Four pins in a server's side wall hold an upright card's steel rail, which drops over them from above by slots 5 mm wide. Measured inward from the wall's outer face, the 1 mm wall is dimpled so that its metal lies from 1.2 to 2.2 mm with a flat 5.6 mm across outside, the rail's sheet lies from 3.5 to 4.3 mm, and the card begins at 6.8 mm. The pin must keep the rail from leaving the wall when a 20 g shock puts 40 N on one of them, nothing may stand out of the wall, and the yearly need is 120,000.

I make this a shoulder rivet, cold headed from C10C steel, since the tail must be soft enough to form and the volume is high.

The neck is 4 mm in diameter, so the 5 mm slot drops over it easily. It runs from the dimple at 2.2 mm to 4.6 mm, which leaves the rail 0.3 mm of play under the head. The head is 6.5 mm across and overlaps the slot by 0.75 mm on each side. At 1.2 mm thick it ends 1 mm short of the card.

A 2.5 mm shank passes through the wall, and its end is spun into a flat head 4.4 mm across and 0.3 mm high. This sits in the dimple, 0.9 mm below the wall's outer face. With 40 N pulling on one pin, the shank sees 40/4.9 = 8 MPa.

CAD program (CadQuery, mm):

```python
"""Rail stud. z = 0 lies in a dimple of the wall, outside. Its head keeps the rail to the wall"""

import cadquery as cq

HALF = 125.1
FLOOR = 1.0
RECESS = 0.3
RIVET_D = 2.5
DIMPLE_H = 1.2
RAIL_X = (120.8, 121.6)


def turned(points):
    """Revolves (radius, z) about z."""
    return cq.Workplane("XZ").polyline(points).close().revolve(360, (0, 0), (0, 1))


riveted = True

r, head, neck = RIVET_D / 2, 2.2, RAIL_X[0] - 0.3 - HALF + DIMPLE_H
spare = RECESS * (head / r) ** 2  # the length of shank that makes the outer head
tail = [(0, RECESS), (head, RECESS), (head, 0), (r, 0)] if riveted else [(0, spare), (r, spare)]

result = turned(
    tail + [(r, -FLOOR), (2, -FLOOR), (2, neck), (3.25, neck), (3.25, neck - 1.2), (0, neck - 1.2)]
)
```
